A pallet shuttle's lifting deck slides on four upright pins. Design the bracket that holds one pin's bush in the welded chassis. 800 are needed a year.

Measured from the pin's axis, in mm:
- A rubber-mounted bush, 32 across and 20 long, is pressed in around the pin.
- The chassis's inner plate has its face 18 outboard. It is 10 thick, with a slot 30.2 long and 20.2 high, centred on the pin.
- A cross member's face lies 24 away, at right angles to the inner plate.
- With the deck down, its lift block rests on the bracket's top face, level with the top of the bush. A full deck brings 3.8 kN to each corner, shared with the plates beside it.
- The pins have only 0.05 play, so all four bores must be parallel and in place after the chassis is welded.

The bush is 20 long, so a 20 mm plate of S355 gives it a full seat with no added boss. The plate's flat top is then also the deck's rest, at the right height.

The blank is cut by laser. A tenon 30 wide fills the inner plate's slot and locates the bracket, and the adjoining edge meets the cross member. Welded on two sides, it can't tip under the deck's weight.

The bore is finished only after welding, since heat would pull four separately bored brackets out of line by more than the pins' 0.05 mm of play.

Around the 32 mm bore, 9 and 10 mm of steel remain on the free sides and 8 toward the cross member. Only 2 remain toward the inner plate, which backs that side. The free corner is rounded by 20.

The model, in CadQuery:

```python
"""Pin guide, drawn for the right rear corner: x and y run from the middle of the shuttle, so the pin's axis is at x = 363, y = 244; z = 0 is the underside."""

import cadquery as cq

DECK_SCREW_X = 363
PLATE_T = 10
INNER_X = 381
MEMBER_Y = 268
TENONS = {"pin guide": (229, 259)}  # from and to, along the edge that carries it
GUIDE_BORE = 32
GUIDE_T = 20
PIN_X = DECK_SCREW_X
PIN_Y = 244


def window(x0, x1, y0, y1):
    return cq.Workplane("XY", origin=(x0, y0, 0)).box(x1 - x0, y1 - y0, GUIDE_T, centered=False)


def tenon(name, edge, length=PLATE_T):
    """Stands on an upright edge, and ends flush with the far face of the plate that it enters."""
    return window(edge, edge + length, *TENONS[name])


result = (
    window(PIN_X - 25, INNER_X, PIN_Y - 26, MEMBER_Y)
    .edges("|Z and <X and <Y")
    .fillet(20)
    .union(tenon("pin guide", INNER_X))
    .faces(">Z")
    .workplane(origin=(PIN_X, PIN_Y, GUIDE_T))
    .hole(GUIDE_BORE)  # H7 for the rubber mount
)
```
